The cover closes the back of a shaft encoder against paper dust (IP50) and holds its cable entry. It works in damp air, which it must withstand but need not keep out. Heights are from the outside of the closed end.

- It slides over a round seat, 47.8 mm across, from 28 up to a 50 mm rim whose underside is at 35.
- Three M2 countersunk screws (head 3.8 mm, 90°) enter radially at height 31, at 90, 210 and 330°.
- Inside: a 47 mm circuit board at 15.7 to 17.3, and cable cores looping down to 1.8.
- A rubber cable bush at 90°, height 8, is pulled in from inside. It is 7.2 mm square where the wall grips it, with 1.5 mm corners, and must not turn when the cable is twisted.
- People lift the encoder by its cable.
- Space around it: 56 mm across.
- Yearly need: 10,000.

A thin cup in this number is a job for deep drawing: turning it would cut 68 cm³ of bar down to 7 cm³. It is 1 mm steel DC01, painted against the damp.

The blank is about 95 mm across, 1.9 times the cup, which is close to the limit for one draw, so it is drawn in two. The inner bottom radius is 2 mm, twice the wall, so that the sheet flows without tearing.

The inside is 48 mm, 0.1 mm a side over the seat, which leaves room for paint yet keeps the dust gap narrow. The cup is 34.8 mm high and stops 0.2 mm under the rim, so the screws locate it and the edge never jams.

Screw holes are 2.6 mm, countersunk to 4 mm. The cable hole is 7 mm square with 1.5 mm corners: it squeezes the bush and stops it turning. All holes are made after drawing, which would distort them.

The part in CadQuery (millimetres):

```python
"""Cover."""

import math

import cadquery as cq

BODY_D = 50
FACE_Z = 38
RIM_T = 3
RIM_Z = FACE_Z - RIM_T
CORNER_R, COVER_H = 3, RIM_Z - 0.2
WALL = 1
COVER_HOLE = 2.6
COVER_SCREW_Z, COVER_SCREW_ANGLES = FACE_Z - 7, (90, 210, 330)
SINK_D = 4
BUSH_Z, BUSH_HOLE, BUSH_CORNER = 8, 7, 1.5  # a square hole, in which the bush can't turn


def radial(angle, r, z):
    """A place on a round wall, its z axis pointing outward."""
    x, y = math.cos(math.radians(angle)), math.sin(math.radians(angle))
    return cq.Workplane(cq.Plane(origin=(r * x, r * y, z), xDir=(0, 0, -1), normal=(x, y, 0)))


def make_cup(d=BODY_D, corner=CORNER_R, floor=0, top=COVER_H):
    """The solid form of the cover's outside; smaller, of its inside."""
    return (
        cq.Workplane("XY", origin=(0, 0, floor))
        .circle(d / 2)
        .extrude(top - floor)
        .edges("<Z")
        .fillet(corner)
    )


cover = make_cup().cut(make_cup(BODY_D - 2 * WALL, CORNER_R - WALL, WALL))
for a in COVER_SCREW_ANGLES:
    cover = cover.copyWorkplane(radial(a, BODY_D / 2, COVER_SCREW_Z)).cskHole(
        COVER_HOLE, SINK_D, 90, depth=2 * WALL
    )

bush_hole = (
    cq.Workplane("XY")
    .box(BUSH_HOLE, 2 * WALL, BUSH_HOLE)
    .edges("|Y")
    .fillet(BUSH_CORNER)
    .translate((0, BODY_D / 2 - WALL, BUSH_Z))
)
cover = cover.cut(bush_hole)

result = cover
```
